Last-resort end stop for a 90 kg carriage that is pushed along a beam by hand. Shock absorbers slow it first; your piece only catches it when their stroke is used up, or when somebody leans on it with 300 N.

It stands on the top edge of the guide way, which is 20 mm wide and has an M8 thread, 15 mm deep, in the middle. What arrives is the end of a 15 mm steel plate, from 23 to 38 mm above that edge. The stop has to come off quickly so that the carriage can be run off the beam. Expect dust but no water. Four a year, one for each end of two beams.

A round post works whichever way it is turned and comes off with one screw, so I make it a turned piece in free-cutting steel, blackened.

It is 38 mm high, which covers the whole thickness of the arriving plate. The 22 mm diameter fills the way's 20 mm edge and overhangs it by only 1 mm a side. A 9 mm bore passes an M8 screw. The counterbore, 14 mm wide and 10 mm deep, sinks the head, and the 28 mm below it lets a standard 40 mm screw reach 12 mm into the thread.

The hit comes about 30 mm up and tries to tip the post. Its foot is a ring of 22 over 9 mm, which starts to lift at one side when the pressure moves (11² + 4.5²) / (4 × 11) = 3.2 mm off centre. With 15 kN of preload that takes 15 × 3.2 / 30.5 = 1.6 kN, five times a 300 N lean; to tip right over its rim it takes 15 × 11 / 30.5 = 5.4 kN. A hit can go beyond the first figure: 90 kg with 0.1 m/s left, stopped within 0.2 mm, push with 0.5 × 90 × 0.1² / 0.0002 = 2250 N on average. So after a hard hit, check the screw and change it if it is bent or stretched. The top edge is chamfered by 1.5 mm.

CAD program (build123d, mm):

```python
"""Beam stop."""

from build123d import *

BEAM_STOP_D = 22
BEAM_STOP_H = 38
BEAM_STOP_SEAT = 28


def outline(corners, plane=Plane.XY):
    """A sketch through its corners; a third number is the radius of the arc that arrives there."""
    with BuildSketch() as sketch:
        with BuildLine():
            for a, b in zip(corners, corners[1:] + corners[:1]):
                RadiusArc(a[:2], b[:2], b[2]) if len(b) > 2 else Line(a[:2], b[:2])
        make_face()
    face = sketch.face()
    return plane * (face if face.normal_at().Z > 0 else -face)


def spin(profile, mode=Mode.ADD):
    """Turns a profile of (radius, z) about the z axis."""
    revolve(outline(profile, Plane.XZ), Axis.Z, mode=mode)


BEAM_STOP = [(4.5, 0), (BEAM_STOP_D / 2, 0), (BEAM_STOP_D / 2, BEAM_STOP_H - 1.5), (BEAM_STOP_D / 2 - 1.5, BEAM_STOP_H), (7, BEAM_STOP_H), (7, BEAM_STOP_SEAT), (4.5, BEAM_STOP_SEAT)]

with BuildPart() as stop:
    spin(BEAM_STOP)

result = stop.part
```
